- Job: gives a screen mast a firm, level footing on the welded frame of a driverless carrier.
- Datum: the mast's centre line; x across, y to the rear.
- Above: the mast's foot, 154 wide, from y -36 to 77. It has countersunk M8 holes at x ±62, y -17 and 57, and holes for 6 mm dowels at x ±62, y 20. Leads come down through a 56 × 26 opening at the centre.
- Round the foot: a 10 mm deck with a cut-out 156 wide. Its underside is level with the foot's.
- Below: a 4 mm steel frame plate, 244 wide, 10 mm under the deck's underside. It has the same 56 × 26 opening for the leads, and 12 mm holes under the foot's screws and dowels.
- Load: 250 N from the front or side, 840 mm above the seat.
- The mast must return to the same place after service.
- 150 a year, indoors.

250 N at 840 mm is 210 N m. With the foot tipping about its rear edge, each front screw pulls about 1.1 kN. The 4 mm frame plate is too thin for a good M8 thread, so a 10 mm S235 plate fills the space up to the deck's level and gives 10 mm of thread.

It is laser-cut to 164 × 122 with 5 mm corners. The width puts 4 mm of seat under each side of the deck's cut-out, so the deck's edge is carried there as well. The 56 × 26 opening repeats the foot's, with 8 mm corners for the leads.

Weld heat moves holes. The four M8 threads and the two 6 mm dowel holes are therefore finished through one jig after the plate is welded in. The dowels are pressed in here and bring the mast back to its place; the screws only clamp.

The model, in FreeCAD:

```python
"""Mast seat. y = 0 is the carrier's middle, so the mast's centre line lies at y = -327; z = 0 is the seat's underside."""

import FreeCAD as App
import Part
from FreeCAD import Vector

PAD_T = 10
MAST_SEAT = (164, 122)
MAST_SEAT_Y = -311
WINDOW_R = 8
MAST_Y = -327
FOOT_BOLT_X, FOOT_BOLT_Y, DOWEL_Y, MAST_WINDOW = 62, (-344, -270), -307, (56, 26)


def pair(x, y=0):
    return [(-x, y), (x, y)]


FOOT_BOLTS = [p for y in FOOT_BOLT_Y for p in pair(FOOT_BOLT_X, y)]
DOWELS = pair(FOOT_BOLT_X, DOWEL_Y)


def rounded_block(size, y, r):
    """Block of the pad's thickness, centred on (0, y), with rounded upright edges."""
    length, width = size
    block = Part.makeBox(length, width, PAD_T, Vector(-length / 2, y - width / 2, 0))
    upright = [e for e in block.Edges if e.BoundBox.ZLength > PAD_T / 2]
    return block.makeFillet(r, upright)


def holes(points, d):
    """Round holes through the pad."""
    return [Part.makeCylinder(d / 2, PAD_T, Vector(x, y, 0)) for x, y in points]


seat = rounded_block(MAST_SEAT, MAST_SEAT_Y, 5)
window = rounded_block(MAST_WINDOW, MAST_Y, WINDOW_R)
result = seat.cut([window] + holes(FOOT_BOLTS, 8) + holes(DOWELS, 6))
Part.show(result)
```
